Inside a ball-shaped robot, one part roofs the battery and carries the electronics, face and cap. Origin: floor under the ball's centre, face to -y; mm.

- Below: chassis posts, 4.6 across with 2 mm screw pilots, end at z 42 at (±14.2, -26) and (±30.5, 19.5).
- Battery, 50 g, Ø18.6 x 68 across the robot, axis at y -14, z 31.6: hold it in falls of 0.5 m.
- Two boards, 54 wide, y -17 to 29, undersides at z 48 and 57.2. Both side edges of each have a notch at y 1.5, 1.6 wide and 1.2 deep. The spacers between the boards end in 2.8 mm pilots, which stand 0.2 mm out below the lower board. Four 16 mm screws pass both at (±17, 15) and (±17, -6); their points may reach z 42.4 and must not touch the battery.
- Face carrier: two ears screwed from the front at (±27, -31, 46.3).
- Visor: two lugs rest at (±32, 1.5, 66.1).
- Cap: four tabs with windows come down leaning 32° back; ledges at x ±30.2, y -13 and 10.6, z 60. Each must hold 50 N and be freed from below.
- Leads, up to 1.2 thick, rise from below at (±35.5, -5.8), (3, -22) and (-4.5, -22).
- The ball's inside radius is 45.7, centre z 41.2.
- 100,000 a year.

So many neighbours at different heights suit one moulding. ABS is tough enough for posts and catches. The base is a 1.6 mm plate on the chassis posts, rounded to a 40.5 mm radius at the sides.

Posts of 4.6 mm rise to the lower board at z 48 and to the visor's lugs. The board screws' pilots run down to z 41.4 and are blind, so the points stay shut in. A rib on each visor post guides both boards as they slide down. Two blocks at the front take the face's ears.

Two yokes under the plate follow the battery's top with 0.3 mm of play and stop it when the robot lands on its crown.

The cap's catches are four upright arms, 7 mm wide and 1.9 mm thick at the root, tapering upward. Each has a barb about 1 mm deep, with its ledge within 8° of square to the tab's way, so that it locks. A hole through the plate under each barb lets the mould's core form it, and later lets a bent pick free the rear tabs. The front tabs can't be freed so: the battery lies 1.1 mm under their holes. They are reached round the plate's edge instead: from there to the ball's inside is 45.7 - 40.5 = 5.2 mm, and the visor's lip takes 1.2 of it. Through the 4 mm left, a hooked pick up to 3 mm across passes the battery's end and draws the front tabs outward off their barbs.

The part in CadQuery (millimetres):

```python
"""Tray."""

import math
import cadquery as cq

SIDES = (1, -1)
DRAFT = 0.6
PILOT_D, CLEAR_D, BOSS_D, CORE_D, PILOT_DEPTH = 1.6, 2.3, 4.6, 2.6, 5.3  # for 2 mm thread-forming screws
PLAY = 0.3  # between moulded pieces that only meet
DROPS = ((0, -37.1, 0), (35.5, -5.8, 90), (-35.5, -5.8, -90))  # x, y and turn of the three floor sensors below, whose leads pass the plate
LUGS = [(s * 32, 1.5) for s in SIDES]
LUG_Z = 66.1
CAP_TILT = 32  # it leaves its mould, and goes on, leaning back
CAP_WAY = cq.Vector(0, math.sin(math.radians(CAP_TILT)), math.cos(math.radians(CAP_TILT)))
CATCH_Y = (-13, 10.6)
CATCH_Z = 60
TAB_X = 30.2
TAB = (1.1, 9.8)
TAB_TIP = 2.4
RUN_PLAY = 0.1
RIB_T, WIRE_NOTCH = 1.4, 2.4
CELL_AT = (-14, 31.6)
CELL_D = 18.6
CELL_L = 68
YOKE_X = 28
YOKE = (15, 5)
TRAY_SCREWS = [(s * x, y) for s in SIDES for x, y in ((14.2, -26), (30.5, 19.5))]
TRAY_R, TRAY_Z, TRAY_T, TRAY_Y, LEAD_NOTCH = 40.5, 42, 1.6, (-23.2, 30), (14, 3.4)
TRAY_TOP = TRAY_Z + TRAY_T
ARM_ROOT, ARM_END = (27.3, 29.2, 31.4, 7, TRAY_TOP), (27.8, 29.4, 30.25, 4.2, 64.4)  # x of back, face and barb; width; z
BARB_H, BARB_LEAD, BARB_RAMP = 2.2, 1.9, 8  # they lock, and bear 50 N each; with the robot's lower shell off, a bent pick frees the rear pair through the holes under them
CARRIER_SCREW, CARRIER_Y, CARRIER_BLOCK = (27, 46.3), -31, (4.6, 7, 5.4)
BOARD_T = 1.2
BOARD_SCREWS, BOARD_PILOT_Z = [(s * 17, y) for y in (15, -6) for s in SIDES], 41.4
GUIDE_X = 25.9
DRIVE_Z = 48
SPACER_L = 8
SPACER_HOLE_D = 3
MAIN_Z = DRIVE_Z + BOARD_T + SPACER_L


def tan(degrees):
    return math.tan(math.radians(degrees))


def level(z):
    return cq.Workplane("XY", origin=(0, 0, z))


def posts(spots, d, root, end, draft=DRAFT, on="XY"):
    """Round posts or holes that measure d at their end and widen toward their root."""
    high = abs(end - root)
    one = cq.Solid.makeCone(d / 2 + high * tan(draft), d / 2, high, cq.Vector(0, 0, 0), cq.Vector(0, 0, end - root))
    return cq.Workplane(on).workplane(offset=root).pushPoints(spots).eachpoint(one, True)


def pilots(spots, mouth, end, on="XY", d=PILOT_D):
    """Cored holes for thread-forming screws."""
    return posts(spots, d - abs(end - mouth) * tan(DRAFT), mouth, end, on=on)


def ribs(spots, size, root, end):
    """Drafted upright ribs that measure size at their root."""
    return level(root).pushPoints(spots).rect(*size).extrude(end - root, taper=DRAFT)


def beyond(plane):
    """All that lies on the far side of a plane."""
    return cq.Workplane(plane).rect(200, 200).extrude(200)


def at_catch(y):
    """The ledge of a catch: square to the way the cap goes on."""
    return cq.Plane((0, y, CATCH_Z), (1, 0, 0), CAP_WAY)


def arm_block(first, foot=0):
    """A catch arm's taper, from its back (first = 0) or its face (1) out to the line of its barb."""
    levels = [(*ARM_ROOT[:4], TRAY_TOP - foot)] * bool(foot) + [ARM_ROOT, ARM_END]
    wires = [
        cq.Wire.makePolygon(
            [cq.Vector(x, y, z) for x, y in ((xs[first], -w / 2), (xs[2], -w / 2), (xs[2], w / 2), (xs[first], w / 2))],
            close=True,
        )
        for *xs, w, z in levels
    ]
    return cq.Workplane(obj=cq.Solid.makeLoft(wires, True))


def at_catches(solid):
    return [side.translate((0, y, 0)) for side in (solid, solid.mirror("YZ")) for y in CATCH_Y]


def barb_cores():
    """The room under each barb's ramp, down through the tray."""
    edge = at_catch(0).toWorldCoords((TAB_X - TAB[0] / 2 - TAB_TIP * tan(DRAFT), 0, RUN_PLAY / 2))
    ramp = cq.Plane(edge, (0, 1, 0), CAP_WAY - cq.Vector(tan(BARB_RAMP), 0, 0))
    return at_catches(arm_block(1, TRAY_T).cut(beyond(ramp)))


def catch_arms():
    ledge = at_catch(0)
    top = cq.Plane(ledge.toWorldCoords((0, 0, BARB_H)), (1, 0, 0), CAP_WAY)
    lead = cq.Plane(ledge.toWorldCoords((ARM_END[1], 0, BARB_LEAD)), (0, 1, 0), CAP_WAY + cq.Vector(1, 0, 0))
    return at_catches(arm_block(0).cut(beyond(top)).cut(beyond(lead)))


wide, long, high = CARRIER_BLOCK
blocks = [(s * CARRIER_SCREW[0], CARRIER_Y + long / 2 - 0.1) for s in SIDES]

# they stop the cell in a fall on the cap
cell_room = cq.Workplane("YZ").center(*CELL_AT).circle(CELL_D / 2 + PLAY).extrude(CELL_L / 2 + PLAY, both=True)
yokes = ribs([(s * YOKE_X, CELL_AT[0]) for s in SIDES], (RIB_T, YOKE[0]), TRAY_Z, TRAY_Z - YOKE[1]).cut(cell_room)

# the plate
ear_l = TRAY_Y[0] - TRAY_SCREWS[0][1]
ears = [(x, y + ear_l / 2) for x, y in TRAY_SCREWS[::2]]
lead_notch = (
    level(TRAY_Z)
    .center(0, TRAY_Y[0])
    .rect(LEAD_NOTCH[0], 2 * LEAD_NOTCH[1])
    .extrude(TRAY_T)
    .edges("|Z")
    .fillet(1)
)  # for the leads of chin sensor and laser
tray = (
    level(TRAY_Z)
    .circle(TRAY_R)
    .extrude(TRAY_T)
    .intersect(level(TRAY_Z).center(0, sum(TRAY_Y) / 2).rect(2 * TRAY_R + 2, TRAY_Y[1] - TRAY_Y[0]).extrude(TRAY_T))
    .union(level(TRAY_Z).pushPoints([(x, y + 1) for x, y in blocks]).rect(wide, long + 2).extrude(TRAY_T))
    .union(level(TRAY_Z).pushPoints(ears).slot2D(ear_l + BOSS_D, BOSS_D, 90).extrude(TRAY_T))
    .cut(lead_notch)
)

# the carrier's seats
tray = (
    tray.union(ribs(blocks, (wide, long), TRAY_TOP, TRAY_TOP + high))
    .cut(beyond(cq.Plane((0, CARRIER_Y, 0), (1, 0, 0), (0, -1, 0))))
    .cut(pilots([(s * CARRIER_SCREW[0], CARRIER_SCREW[1]) for s in SIDES], -CARRIER_Y, -CARRIER_Y - PILOT_DEPTH, "XZ"))
    .union(yokes)
)

tray = (
    tray.union(posts(BOARD_SCREWS, BOSS_D, TRAY_TOP, DRIVE_Z))
    .union(posts(BOARD_SCREWS, BOSS_D - 0.8, TRAY_Z, BOARD_PILOT_Z - 1.1))  # the pilots are blind, and the screws' points shut in
    .cut(pilots(BOARD_SCREWS, DRIVE_Z, BOARD_PILOT_Z))
    .cut(posts(BOARD_SCREWS, SPACER_HOLE_D, DRIVE_Z, DRIVE_Z - 0.5, 10))  # seats for the spacers' pilots
)

guide_l = LUGS[0][0] - GUIDE_X - RIB_T / 2
guide_ribs = (
    level(TRAY_TOP)
    .pushPoints([(x - math.copysign(guide_l / 2, x), y) for x, y in LUGS])
    .slot2D(guide_l + RIB_T, RIB_T)
    .extrude(MAIN_Z + 2 * BOARD_T - TRAY_TOP, taper=DRAFT)
)
tray = (
    tray.union(guide_ribs)
    .union(posts(LUGS, BOSS_D, TRAY_TOP, LUG_Z))
    .cut(pilots(LUGS, LUG_Z, LUG_Z - PILOT_DEPTH))
    .cut(posts(LUGS, CORE_D - 0.3, TRAY_Z, LUG_Z - PILOT_DEPTH - 1.2))
)

tray = (
    tray.union(posts(TRAY_SCREWS[1::2], BOSS_D + 2.4, TRAY_Z, TRAY_Z - 1))  # rings that locate it on the chassis posts
    .cut(posts(TRAY_SCREWS[1::2], BOSS_D + RUN_PLAY, TRAY_Z - 1, TRAY_Z, 10))
    .cut(level(TRAY_Z).pushPoints(TRAY_SCREWS).circle(CLEAR_D / 2).extrude(TRAY_T))
)

for arm in catch_arms():
    tray = tray.union(arm)
for core in barb_cores():
    tray = tray.cut(core)

wire_notches = (
    level(TRAY_Z)
    .pushPoints([(x + math.copysign(4, x), y) for x, y, turn in DROPS[1:]])
    .slot2D(8 + WIRE_NOTCH, WIRE_NOTCH)
    .extrude(TRAY_T, taper=-DRAFT)
)
result = tray.cut(wire_notches)
```
